- One of two upright side frames of a portable hydraulic station's carrying cage, 300 mm apart.
- Datum: the frame's middle on the floor; x right, z up.
- Tubes of 22 mm, welded on, join the frames: on the lower side at x = −169 and 149, on both ends at z = 195.
- A 45 mm wide channel under the power pack is welded to the lower side at x = 43.
- Sheet panels rest on the upper side. Tapping screws ST4.8 hold them at x = −230.75, −29.75, 9.75 and 210.75.
- Equipment between the frames reaches from x = −271 to 228 and, apart from what hangs in the panels or passes through them, up to z = 326.
- Outside limit: 700 x 380 mm.
- Load: the 40 kg station, carried by its ends; each frame takes 196 N near the middle of its lower side.
- Used outdoors, and knocked about.
- 2,400 a year.

The frame has to enclose the equipment, carry 196 N and offer a straight top for the panels. I bend it from 22 x 1.5 mm S235 tube, 610 x 330 mm outside. That leaves 12 mm beside the equipment at x = −271 and 4 mm above it.

Taken as a beam of 588 mm, the lower side sees 28.8 N m. Over a section modulus of 464 mm³ that is 62 MPa, about a quarter of the yield strength.

All four bends have a centreline radius of 56 mm, so one mandrel tool does them. The top stays straight to x = ±238, and the outermost panel screw at −230.75 still sits on straight tube.

The ring is butt welded at x = 32 in the lower side. This is within the channel's width, so the channel's welds bridge the seam. Four 3.8 mm pilot holes for the tapping screws go through the upper wall only. They are drilled after bending, which would shift them.

The model, in CadQuery:

```python
"""Hoop. The origin is the frame's middle at half its height, 165 mm above the floor."""

import cadquery as cq

BOTH = (-1, 1)
TUBE, TUBE_WALL, TUBE_BEND = 22, 1.5, 56
CAGE_L = 610
CAGE_H = 330
SEAM_X = 32
WELD_GAP = 0.4
LEFT_X, RIGHT_X = -130.25, 110.25
PANEL_SCREW_X = 100.5
PANEL_SCREWS = [x + s * PANEL_SCREW_X for x in (LEFT_X, RIGHT_X) for s in BOTH]


def loop_path(length, height, seam, radius):
    """A closed rectangle of tube in XZ, butt welded in its lower side."""
    x, z = (length - TUBE) / 2, (height - TUBE) / 2
    return (
        cq.Workplane("XZ")
        .moveTo(seam + WELD_GAP / 2, -z)
        .lineTo(x - radius, -z)
        .tangentArcPoint((x, -z + radius), relative=False)
        .lineTo(x, z - radius)
        .tangentArcPoint((x - radius, z), relative=False)
        .lineTo(-x + radius, z)
        .tangentArcPoint((-x, z - radius), relative=False)
        .lineTo(-x, -z + radius)
        .tangentArcPoint((-x + radius, -z), relative=False)
        .lineTo(seam - WELD_GAP / 2, -z)
        .wire()
    )


hoop = (
    cq.Workplane("YZ", origin=(SEAM_X + WELD_GAP / 2, 0, -(CAGE_H - TUBE) / 2))
    .circle(TUBE / 2)
    .circle(TUBE / 2 - TUBE_WALL)
    .sweep(loop_path(CAGE_L, CAGE_H, SEAM_X, TUBE_BEND))
)

# pilot holes of the panel screws
pilot_holes = (
    cq.Workplane("XY", origin=(0, 0, CAGE_H / 2))
    .pushPoints([(x, 0) for x in PANEL_SCREWS])
    .circle(3.8 / 2)
    .extrude(-(TUBE_WALL + 0.5))
)

result = hoop.cut(pilot_holes)
```
